A servo's power lead comes up through the top of its housing, inside a vacuum chamber, and must leave forward, flat along the motor. A hood has to turn it and take the strain. x runs back from the hood's front, y across, z up from the housing.

- Opening in the housing to be covered: 9 wide, from x = 8 to 24, open at the housing's rear edge.
- M2.5 threads at x = 13.5, y = ±12.
- Lead: 4 thick, bend radius 12, leaving at y = 0. Its grommet suits a 6 hole in a wall of 4, with rims 7 across and 0.8 thick.
- A hexagon ferrule, 7.5 across flats and 3 long, is crimped on right behind the grommet. It must not move when the lead is pulled, pushed or twisted.
- An earth screw stands at x = 7.5, y = -7.5: head 5.5 across, top at z = 4.1.
- Up to 25 high; 180 °C around it; 200 a year.

Pull, push and twist each need a face of metal, and the ferrule can find all three in one pocket. The lead leaves 4.5 above the housing through a 6 mm hole in a 4 mm front wall, and that wall stops a pull. Behind it a bay, 5.5 long, has its roof at 8.4, only 0.15 above the ferrule's flat, so the ferrule can't turn. The room behind is just 7 high, and its edge catches a push after a small play.

The same 7 mm room has space for the lead's bend, and a side bay clears the earth screw.

Outside, the hood is 30 wide, 24 long and 14 high, so it covers the opening to its end. The screws sit in open notches on a foot 4.5 thick, which keeps them short.

It is milled from 6061: slopes from above with a ball mill, rooms from the seat. The rooms inside all open downward, so one clamping reaches them.

CAD program (FreeCAD, mm):

```python
"""Power outlet."""

import math

import FreeCAD as App
import Part
from FreeCAD import Vector

CLEAR = {2.5: 2.9, 3: 3.4, 4: 4.5, 5: 5.5}  # ISO 273 medium
OUTLET_W, OUTLET_TOP_W, OUTLET_H, OUTLET_FOOT, OUTLET_BEVEL = 30, 24, 14, 4.5, 5.5
OUTLET_SCREW_Y, OUTLET_NOTCH_W, OUTLET_WALL, OUTLET_ROOM_W, ROOM_R = 12, 6.2, 4, 15.6, 3
OUTLET_SHALLOW = (3, 7)
EARTH_Y = -7.5
EARTH_BAY = 7
POWER_OUTLET = {"at": 68, "length": 24, "screw": 13.5, "exit": (0, 4.5), "rooms": [OUTLET_SHALLOW], "bays": [(EARTH_BAY, EARTH_Y, 0, OUTLET_SHALLOW[1])], "way": 9}
GROMMET_D = 6
GROMMET_RIM = 0.8
GROMMET_END = OUTLET_WALL + GROMMET_RIM
FERRULE_AF = 7.5
BAY_W, BAY_REACH, BAY_PLAY = 5.5, 3, 0.15


def mirrored(half):
    """A whole outline from its right half, which runs upward."""
    return [*half, *((-x, *rest) for x, *rest in reversed(half))]


def outline(corners):
    """A face through corners (x, y, z)."""
    points = [Vector(*corner) for corner in corners]
    return Part.Face(Part.makePolygon([*points, points[0]]))


def holes(points, direction, d, depth):
    """Holes from a face into the piece."""
    return [Part.makeCylinder(d / 2, depth, Vector(*point), direction) for point in points]


def slot(z, start, end, width, depth):
    """A slot with round ends, from a face into the piece."""
    a, b = Vector(*start, z), Vector(*end, z)
    along = (b - a).normalize() * (width / 2)
    aside = Vector(-along.y, along.x, 0)
    plan = Part.Wire([
        Part.Arc(a + aside, a - along, a - aside).toShape(),
        Part.LineSegment(a - aside, b - aside).toShape(),
        Part.Arc(b - aside, b + along, b + aside).toShape(),
        Part.LineSegment(b + aside, a + aside).toShape(),
    ])
    return Part.Face(plan).extrude(Vector(0, 0, -depth))


def notches(z, points, width, depth):
    """Pockets for screw heads, open to the side."""
    return [slot(z, (x, y), (x, y + math.copysign(2 * width, y)), width, depth) for x, y in points]


def outlet_screws(outlet, start=None):
    """An outlet's screws, along and across; from its own front, or from a piece that begins at start."""
    along = outlet["screw"] + (0 if start is None else outlet["at"] - start)
    return [(along, s * OUTLET_SCREW_Y) for s in (-1, 1)]


def outlet_plan(length):
    side, corner = OUTLET_W / 2, length - OUTLET_BEVEL
    return [(0, -side), (corner, -side), (length, OUTLET_BEVEL - side), (length, side - OUTLET_BEVEL), (corner, side), (0, side)]


def outlet_room(length, wall, height):
    room = Part.makeBox(length - wall - OUTLET_WALL, OUTLET_ROOM_W, height, Vector(OUTLET_WALL, -OUTLET_ROOM_W / 2, 0))
    upright = [e for e in room.Edges if e.BoundBox.XLength < 0.01 and e.BoundBox.YLength < 0.01]
    return room.makeFillet(ROOM_R, upright)


def outlet_bays(outlet):
    """Its own, and the ferrule's."""
    aside, height = outlet["exit"]
    return [*outlet["bays"], (BAY_W, aside - BAY_REACH, aside + BAY_REACH, height + FERRULE_AF / 2 + BAY_PLAY)]


outlet = POWER_OUTLET

length = outlet["length"]
section = mirrored([(OUTLET_W / 2, 0), (OUTLET_W / 2, OUTLET_FOOT), (OUTLET_TOP_W / 2, OUTLET_H)])
slope = [(length, OUTLET_FOOT), (length, OUTLET_H), (length - OUTLET_BEVEL, OUTLET_H)]

hood = outline([(x, y, 0) for x, y in outlet_plan(length)]).extrude(Vector(0, 0, OUTLET_H))
hood = hood.common(outline([(0, y, z) for y, z in section]).extrude(Vector(length, 0, 0)))
hood = hood.cut(outline([(x, -OUTLET_W, z) for x, z in slope]).extrude(Vector(0, 2 * OUTLET_W, 0)))

cutters = []
for wall, height in outlet["rooms"]:
    cutters.append(outlet_room(length, wall, height))
for width, start, end, height in outlet_bays(outlet):
    cutters.append(slot(height, (OUTLET_WALL + width / 2, start), (OUTLET_WALL + width / 2, end), width, height))
screws = outlet_screws(outlet)
cutters += holes([(x, y, OUTLET_H) for x, y in screws], Vector(0, 0, -1), CLEAR[2.5], OUTLET_H)
cutters += notches(OUTLET_H, screws, OUTLET_NOTCH_W, OUTLET_H - OUTLET_FOOT)
cutters += holes([(GROMMET_END, *outlet["exit"])], Vector(-1, 0, 0), GROMMET_D, GROMMET_END)
for cutter in cutters:
    hood = hood.cut(cutter)

result = hood.removeSplitter()
Part.show(result)
```
